A rod is wanted between two levers of a robot arm. Its pins are parallel and 1,100 mm apart, and this distance must match another arm closely. At each end it straddles an eye 58 mm wide and 54 mm in radius. Pin and bush fit 50 mm holes on either side of the eye. The pin's head bears 56 mm from the mid-plane, and the bush's starts at 57 mm on the other side.

The levers come from the front and close on the line of the pins to 28° at the upper pin and 41° at the lower. At one end of travel a hub of 178 mm radius stands in front of the rod. Its centre is 210 mm from the pin line and 241 mm above the lower pin. Behind the pin line there is room for 220 mm. The force is 77 kN, push or pull, at the drive's peak. Indoors, dusty; 400 pieces a year.

A straight bar 78 mm deep would come within 210 − 39 = 171 mm of the hub's centre and hit its 178 mm radius. So the rod bows backward, with its centreline 153 mm behind the pins.

The bow costs bending. With a 78 by 54 mm section, rounded at the edges, 77 kN gives about 240 MPa in bending and 19 in direct load. Where the bends begin, the front face curves at a radius of 161 mm, which raises the bending there by 15% to about 276 MPa, or 295 in all. Ductile iron with a yield of about 320 MPa bears that, with little to spare at peak.

I cast it flat in sand, with a core in each fork. The forks are 112 mm wide over a 64 mm gap, which leaves two cheeks, 24 mm thick at the bosses round the holes and 22 mm elsewhere. They leave the pins 50° behind the pin line, so that the closing levers stay clear. Both 50 mm holes are bored in one set-up, which keeps them parallel and holds the 1,100 mm.

The model, in CadQuery:

```python
"""Rear link."""

import math
import cadquery as cq


def polar(r, angle):
    return r * math.cos(math.radians(angle)), r * math.sin(math.radians(angle))


def oblong(x0, x1, y0, y1, r):
    return [(x0 + r, y0 + r, r), (x1 - r, y0 + r, r), (x1 - r, y1 - r, r), (x0 + r, y1 - r, r)]


LOWER_ARM = 1100
DRAFT = 1.5  # sand castings
SLOPE = math.tan(math.radians(DRAFT))
LEAD_IN = 1
EDGE_BREAK = 0.5
PIN_SEAL_BORE = 50
LINK_BOW, LINK_DEPTH, LINK_W, LINK_KNEE, LINK_BEND = 153, 78, 54, 240, 200
CLEVIS_R, CLEVIS_W, CLEVIS_GAP, CLEVIS_ANGLE, CLEVIS_THROAT = 52, 112, 64, 140, 68


def wrap(circles, on, height=0):
    """The outline of a band laid anticlockwise round circles (x, y, r), drawn in by the draft at a height; a negative r bends it inward."""
    circles = [(cq.Vector(x, y), r - abs(height) * SLOPE) for x, y, r in circles]
    normals = []
    for (a, ra), (b, rb) in zip(circles, circles[1:] + circles[:1]):
        normals.append(math.degrees(math.atan2((b - a).y, (b - a).x) - math.acos((ra - rb) / (b - a).Length)))

    def spot(k, angle):
        centre, r = circles[k % len(circles)]
        x, y = polar(r, angle)
        return centre.x + x, centre.y + y

    outline = cq.Workplane(on).workplane(offset=height).moveTo(*spot(0, normals[-1]))
    for k, (_, r) in enumerate(circles):
        start = normals[k - 1]
        sweep = (normals[k] - start) % 360 - (360 if r < 0 else 0)
        outline = (
            outline.threePointArc(spot(k, start + sweep / 2), spot(k, start + sweep))
            .lineTo(*spot(k + 1, normals[k]))
        )
    return outline.close().val()


def drafted(circles, on, height, edge):
    """A cast block that narrows both ways from its parting plane, with rounded edges."""
    upper, lower = [
        cq.Solid.makeLoft([wrap(circles, on), wrap(circles, on, h)], True) for h in (height, -height)
    ]
    return cq.Workplane(obj=upper).union(cq.Workplane(obj=lower)).faces("<Y or >Y").edges().fillet(edge)


def boss(d, width, z):
    """A round boss across the link whose diameter is d at the parting."""
    r, half = d / 2, width / 2
    end_r = r - SLOPE * half
    return (
        cq.Workplane("XY", origin=(0, 0, z))
        .polyline([(0, -half), (end_r, -half), (r, 0), (end_r, half), (0, half)])
        .close()
        .revolve(360, (0, 0, 0), (0, 1, 0))
        .faces("<Y or >Y")
        .edges()
        .chamfer(EDGE_BREAK)
    )


CLEVISES = [
    cq.Plane((0, 0, z), (polar(1, CLEVIS_ANGLE)[0], 0, way * polar(1, CLEVIS_ANGLE)[1]), (0, -1, 0))
    for z, way in ((0, 1), (LOWER_ARM, -1))
]  # x points into the link


def rear_link_outside():
    half, knee_x = LINK_DEPTH / 2, LINK_BEND - LINK_BOW
    end_x, end_z = polar(70, CLEVIS_ANGLE)
    bow = [(end_x, end_z, half), (knee_x, LINK_KNEE, half - LINK_BEND), (knee_x, LOWER_ARM - LINK_KNEE, half - LINK_BEND),
           (end_x, LOWER_ARM - end_z, half), (knee_x, LOWER_ARM - LINK_KNEE, LINK_BEND + half), (knee_x, LINK_KNEE, LINK_BEND + half)]
    link = drafted(bow, cq.Plane.named("XZ"), LINK_W / 2, 12)
    for on, way in zip(CLEVISES, (1, -1)):
        link = link.union(drafted([(0, 0, CLEVIS_R), (56, -way * 3, half + 9)], on, CLEVIS_W / 2 - 2, 8))
        link = link.union(boss(76, CLEVIS_W, on.origin.z))
    return link


link = rear_link_outside()
for on in CLEVISES:
    link = link.cut(drafted(oblong(-90, CLEVIS_THROAT, -85, 85, 12), on, CLEVIS_GAP / 2, 5))

# pin bores, with a lead-in on the near side
link = (
    link.copyWorkplane(cq.Workplane("XZ", origin=(0, -CLEVIS_W / 2, 0)))
    .pushPoints([(0, 0), (0, LOWER_ARM)])
    .cskHole(PIN_SEAL_BORE, PIN_SEAL_BORE + 2 * LEAD_IN, 90)
)

result = link
```
